- Outdoor cubicle walls and door are flat 2 mm steel sheets, about 1.9 m high. This part keeps them from bowing: two on the door, two on the rear wall, one on each side wall.
- It lies upright against the sheet, centred 1027 mm above the ground.
- Tightest place, the left wall's outside: a strip along the wall's foot ends at 138 mm, and screw heads begin at 1915 mm above ground. Flanges beside it stand out 23 mm from the sheet.
- There, the opened door's rubber buffer, 30 mm across, lands on the part 8 mm off its centre line.
- Load: wind, taken as 1 kPa (40 m/s). The worst placed one supports a 0.5 m width of door, so 0.5 N per mm of length.
- Rain, -25 to 40 C.
- 240 a year.

Wind bends the part as a beam: 0.5 × 1720²/8 = 185 N m. A flat strip would add almost nothing, so I fold a hat section, 20 mm high, from 2 mm sheet. By itself it has about 17 400 mm⁴ against 68 mm⁴ for a flat strip of the same width, and a modulus near 1590 mm³. That makes 116 MPa, under the 140 MPa or so at which this steel yields, before the wall's own sheet helps.

Galvanised DX51D, laser cut and bent four times, needs no later coating.

- **Length 1720 mm:** centred at 1027, it runs from 167 to 1887 mm, clear of the foot strip and the screw heads.
- **Height 20 mm:** stays below the 23 mm flanges.
- **Crown 60 mm:** flat for 52 mm between its bends, so the buffer lands wholly on it.
- **Lips to 102 mm over all:** each gives 19 mm of flat for spot welds to the sheet.

The part in build123d (millimetres):

```python
"""Wall stiffener. Its lips lie on the sheet at y = 0; z = 0 is the middle of its length, 1027 above the ground."""

import math
from build123d import *

WALL_T = 2
STIFFENER_L, STIFFENER_W, STIFFENER_TOP, STIFFENER_H = 1720, 102, 60, 20  # hat sections on door and walls


def outline(corners, plane=Plane.XY):
    """A face through corners (u, v) or (u, v, radius)."""
    points, turns = [Vector(c[0], c[1]) for c in corners], []
    for i, (corner, p) in enumerate(zip(corners, points)):
        if len(corner) < 3:
            turns.append((p, p, p))
            continue
        a, b = (points[i - 1] - p).normalized(), (points[(i + 1) % len(points)] - p).normalized()
        half, r = math.acos(a.dot(b)) / 2, corner[2]
        turns.append((p + a * (r / math.tan(half)), p + (a + b).normalized() * (r / math.sin(half) - r), p + b * (r / math.tan(half))))
    with BuildSketch(plane) as sketch:
        with BuildLine():
            for i, (start, middle, end) in enumerate(turns):
                if (turns[i - 1][2] - start).length > 1e-6:
                    Line(turns[i - 1][2], start)
                if start != end:
                    ThreePointArc(start, middle, end)
        make_face()
    return sketch.sketch


def folded(path, t, plane, radius=None):
    """The section of sheet t thick along a middle line; bends have an inside radius of t unless another is given."""
    points, inside, left, right = [Vector(*p) for p in path], radius or t, [], []
    ways = [(b - a).normalized() for a, b in zip(points, points[1:])]
    for i, p in enumerate(points):
        a, b = ways[max(i - 1, 0)], ways[min(i, len(ways) - 1)]
        out, turn = Vector(-a.Y - b.Y, a.X + b.X) * (t / 2 / (1 + a.dot(b))), a.cross(b).Z
        for side, q, sign in ((left, p + out, 1), (right, p - out, -1)):
            side.append((q.X, q.Y, inside + t * (turn * sign < 0)) if 0 < i < len(ways) else (q.X, q.Y))
    return outline(left + right[::-1], plane)


def hat(width, top, height, t, plane):
    m, x = t / 2, (top - t) / 2
    return folded([(-width / 2, m), (-x, m), (-x, height - m), (x, height - m), (x, m), (width / 2, m)], t, plane)


with BuildPart() as part:
    extrude(hat(STIFFENER_W, STIFFENER_TOP, STIFFENER_H, WALL_T, Plane.XY), STIFFENER_L / 2, both=True)

result = part.part
```
